Rain and knocks must be kept off two motors and their leads in a robot's forearm, between cheeks 60 mm apart. Take the elbow axis as zero, x forward, y up. One motor, 39 mm across at y 84, runs from x −15 to 45, and the 42 mm metal collar behind it needs no cover; the other, up to 42 mm at y 79, starts at x 75. Leads reach y 123 between x 95 and 160, and a 7 mm lead rises at x 38, 23.6 mm off the middle. The cheeks have 3.4 mm holes at (84, 130), (62, 120) and (82, 97). Their top edges climb from y 58 at x −50 to 76 at x 37, and lie at 138 from x 80 on; rails 8 mm thick on their inner faces fill y 67 to 81 from x 55 on. A front hood with its top at y 143 begins at x 161; its 52 mm wide tongue reaches back to x 152 with its top at y 140.5, and its side lugs fill y 123 to 135 from x 147. Sixty a year.

The shape has to follow motors, leads and a second hood, and sixty a year don't pay for a mould. It is powder-printed in PA12 and painted.

It is 59.4 mm wide, to drop between the cheeks with 0.3 mm of room a side. A print this wide can come out 0.3 mm over, and paint adds up to 0.1 mm a side, which makes 59.9 mm at most; with only 0.1 mm of room a side, some would jam. The 2.2 mm wall leaves 0.4 mm beside the rising lead. The top runs level with the front hood at 143 mm and falls to 108 mm at the back, where 24 mm corners follow the round motor. Underneath and behind it is open, so it lifts off over everything.

From x 144 on the sides are cut away below y 136 for the front hood's lugs, and its tongue passes 0.3 mm under the roof to catch rain at the seam. Three bosses on each side, 8 mm across, give 2.9 mm tapping screws 8 mm of nylon. A raised scoop runs along the top.

The model, in CadQuery:

```python
"""Rear hood. In the forearm's coordinates; it lies between the cheeks, over both motors."""

import cadquery as cq

SIDES = (1, -1)
PILOT = 2.2
ARM_HALF = 35
ARM_T = 5
ARM_IN = ARM_HALF - ARM_T
ARM_SEAM = 160
REAR_HOOD_SCREWS = [(84, 130), (62, 120), (82, 97)]
HOOD_TOP = 143
HOOD_WALL = 2.2


def arch(x, half, low, top, r):
    """A section across the forearm at x, with its upper corners rounded."""
    return (
        cq.Workplane(cq.Plane(origin=(x, 0, 0), xDir=(0, 0, -1), normal=(1, 0, 0)))
        .moveTo(-half, low)
        .lineTo(half, low)
        .lineTo(half, top - r)
        .tangentArcPoint((half - r, top), relative=False)
        .lineTo(-half + r, top)
        .tangentArcPoint((-half, top - r), relative=False)
        .close()
    )


def loft(sections):
    return cq.Workplane(obj=cq.Solid.makeLoft([s.val() for s in sections], True))


REAR_HOOD = [(ARM_SEAM, HOOD_TOP, 6), (84, HOOD_TOP, 7), (72, 141, 8), (58, 136, 11), (-15, 108, 24), (-52, 108, 24)]  # along, top, corner radius
REAR_HOOD_EDGE = [(-15, 109), (-50, 57), (46, 57), (46, 82), (144, 82), (144, 136), (ARM_SEAM + 1, 136)]
SCOOP = [(ARM_SEAM - 2, 13, 147), (120, 15, 149), (88, 15, 148), (62, 13, 140), (40, 9, 129)]  # along, half width, top

half, w = ARM_IN - 0.3, HOOD_WALL  # room between the cheeks for the print's error and the paint
outer = loft([arch(x, half, 50, top, r) for x, top, r in REAR_HOOD])
room = loft([arch(x, half - w, 40, top - w, r - w) for x, top, r in REAR_HOOD])
scoop = loft([arch(x, wide, top - 12, top, 6) for x, wide, top in SCOOP])
below = (
    cq.Workplane("XY")
    .polyline(REAR_HOOD_EDGE + [(ARM_SEAM + 1, 30), (-60, 30), (-60, 109)])
    .close()
    .extrude(ARM_HALF, both=True)
)
mouth = arch(ARM_SEAM - 1, 10, HOOD_TOP + 0.4, SCOOP[0][2] - 1.2, 2).extrude(-16)

hood = outer.union(scoop).cut(room).cut(below).cut(mouth)
for s in SIDES:
    groove = cq.Workplane("XY", origin=(88, HOOD_TOP, s * (19.5 + 22) / 2)).box(
        ARM_SEAM - 8 - 88, 2, 22 - 19.5, centered=(False, True, True)
    )
    bosses = (
        cq.Workplane("XY", origin=(0, 0, s * (half - 8)))
        .pushPoints(REAR_HOOD_SCREWS)
        .circle(8 / 2)
        .extrude(s * 7)
    )
    hood = hood.cut(groove).union(bosses)
pilots = cq.Workplane("XY").pushPoints(REAR_HOOD_SCREWS).circle(PILOT / 2).extrude(200, both=True)

result = hood.cut(pilots)
```
